Two hydraulic hoses and a cable run up a forklift's mast, over a pulley at its top, and down to the moving carriage. Design that pulley.

- Hoses: 14 mm outside, least bend radius 75 mm at the centre line. Cable: 10 mm. The three run side by side at 21 mm pitch and must not rub each other.
- Axle: a bought steel shoulder screw, 25 mm in diameter with a 70 mm shoulder, in a flat steel hanger.
- Nothing may stand more than 130 mm above the axle, or it would stand above the mast's top beam.
- The pull is about 200 N in all, at a hose speed of 100 mm/s.
- The hose clamps will be placed to suit the pulley's diameter.
- Cool, damp air; no greasing at that height.
- 20 a year, without tooling.

Nobody will grease it, so the pulley is its own bearing. Acetal runs dry on steel and doesn't rust. The 200 N load on a 25 × 69 mm bore is only 0.12 N/mm². At 20 a year I turn it from 200 mm rod.

The groove root is 166 mm in diameter. A 14 mm hose then bends at 83 + 7 = 90 mm, a fifth more than it needs. The rim is 196 mm, so the grooves are 15 mm deep and a hose lies just below the edge. At 98 mm radius it stays under the height limit.

Three grooves, each 16 mm wide at 21 mm pitch, leave 5 mm walls between the lines. The width is 69 mm, which gives 1 mm of end play on the screw's shoulder, and the bore is 25.3 mm.

CAD program (CadQuery, mm):

```python
"""Hose pulley."""

import cadquery as cq

PULLEY = (196, 69)
PULLEY_ROOT = 166
PULLEY_PIN = 25
LANE = 21

d, width = PULLEY
grooves = [
    p
    for k in (-1, 0, 1)
    for z in [width / 2 + k * LANE]
    for p in ((d / 2, z - 8), (PULLEY_ROOT / 2, z - 8), (PULLEY_ROOT / 2, z + 8), (d / 2, z + 8))
]
bore = (PULLEY_PIN + 0.3) / 2

pulley = (
    cq.Workplane("XZ")
    .polyline([(bore, 0), (d / 2, 0), *grooves, (d / 2, width), (bore, width)])
    .close()
    .revolve(360, (0, 0, 0), (0, 1, 0))
)

result = pulley
```
